400,000 a year, two per toy. This lever swings a toy robot's arm through 58°, itself turning from 10° above level to 48° below, and must let go without damage when a child forces the arm, at about 45 mN·m. The next stroke of the drive has to re-engage it.

Datum: the shoulder axis, along y, with y = 0 at the middle of the arm and the front toward −y. The arm carries a hub 8.2 mm across on this axis, with two V notches at 130° to either side of the lever's direction. Each has 40° flanks and takes a 0.5 mm radius 0.4 mm deep. Inside the arm there is room round the hub to a radius of 5.9 mm, from y = −1.9 to +0.7, and the arm's rim is open for 77° to each side of the lever.

The drive is a PA6 bar, 1.8 mm thick, from y = −3.7 to −5.5. Its level slot, 3.6 mm wide, drives the lever 12 mm from the axis.

The release can be the lever itself if it is springy, so I make it one acetal moulding: acetal flexes repeatedly and slides well on PA6. An open ring, 1 mm thick and 2.4 mm wide, wraps the hub with 0.05 mm of clearance. Two nubs of 0.5 mm radius sit in the notches. When the arm is forced, the flanks spread the ring by the nubs' 0.4 mm and the hub turns inside it. The ring's outer radius is 5.15 mm, which leaves 0.75 mm to open into.

A neck 3 mm wide leads to a 4.8 mm boss, which steps forward to the bar and carries a 3.45 mm pin with a chamfered tip. At release, 48° down, the pin carries 45/(12 cos 48°) = 5.6 N, and the neck sees about 14 MPa. The boss is cored from behind to keep its section even. Release torque and wear need testing, since both depend on the ring's stiffness and friction.

The part in CadQuery (millimetres):

```python
"""Arm lever."""

import math
import cadquery as cq

DRAFT, RIB_DRAFT = 0.6, 0.5  # degrees
PIN_D = 3.4
CLICK_R = 4.1
CLICK_GAP = 0.05
NUB_R = 0.5
NUB_H = 0.4
NUB_ANGLE, RING_END, LEVER_W = 130, 142, 3  # degrees from the lever; the width of its neck
ARM_LEVER = 12
ARM_RING, ARM_BOSS = (1, -1.8, 0.6), 4.8  # thickness, front, back; inside the arm, the wires to a lamp in the hand pass behind it
CROSSBAR_Y = -3.7


def polar(radius, angle):
    return radius * math.cos(math.radians(angle)), radius * math.sin(math.radians(angle))


def rod(x, z, d, y0, y1, draft):
    """A round post along y, d across at y0; it narrows by draft."""
    length = abs(y1 - y0)
    end_r = d / 2 - length * math.tan(math.radians(draft))
    return cq.Workplane(
        obj=cq.Solid.makeCone(d / 2, end_r, length, cq.Vector(x, y0, z), cq.Vector(0, y1 - y0, 0))
    )


def click_ring(thickness, length, front, back):
    """The ring and neck of a lever, which points along x."""
    inner, outer = CLICK_R + CLICK_GAP, CLICK_R + CLICK_GAP + thickness
    section = (
        cq.Sketch()
        .circle(outer)
        .push([(length / 2, 0)])
        .rect(length, LEVER_W)
        .reset()
        .circle(inner, mode="s")
        .polygon([(0, 0), polar(2 * outer, RING_END), polar(2 * outer, -RING_END), (0, 0)], mode="s")
        .push([polar(CLICK_R - NUB_H + NUB_R, way * NUB_ANGLE) for way in (1, -1)])
        .circle(NUB_R)
        .reset()
        .clean()
    )
    return (
        cq.Workplane("XZ", origin=(0, back, 0))
        .placeSketch(section)
        .extrude(back - front)
        .edges("|Y")
        .filter(lambda e: abs(abs(e.Center().z) - LEVER_W / 2) < 0.01 and 0 < e.Center().x < outer)
        .fillet(1)
    )


def drive_pin(x, y0, y1):
    return rod(x, 0, PIN_D + 0.05, y0, y1 + 0.9, RIB_DRAFT).union(rod(x, 0, PIN_D - 0.1, y1 + 0.9, y1, 40))


def arm_lever_core():
    return rod(ARM_LEVER, 0, ARM_BOSS - 2.8, ARM_RING[2], CROSSBAR_Y + 1.6, DRAFT)


thickness, front, back = ARM_RING
result = (
    click_ring(thickness, ARM_LEVER, front, back)
    .union(rod(ARM_LEVER, 0, ARM_BOSS, back, CROSSBAR_Y + 0.4, RIB_DRAFT))
    .union(drive_pin(ARM_LEVER, CROSSBAR_Y + 1, CROSSBAR_Y - 3.2))
    .cut(arm_lever_core())
)
```
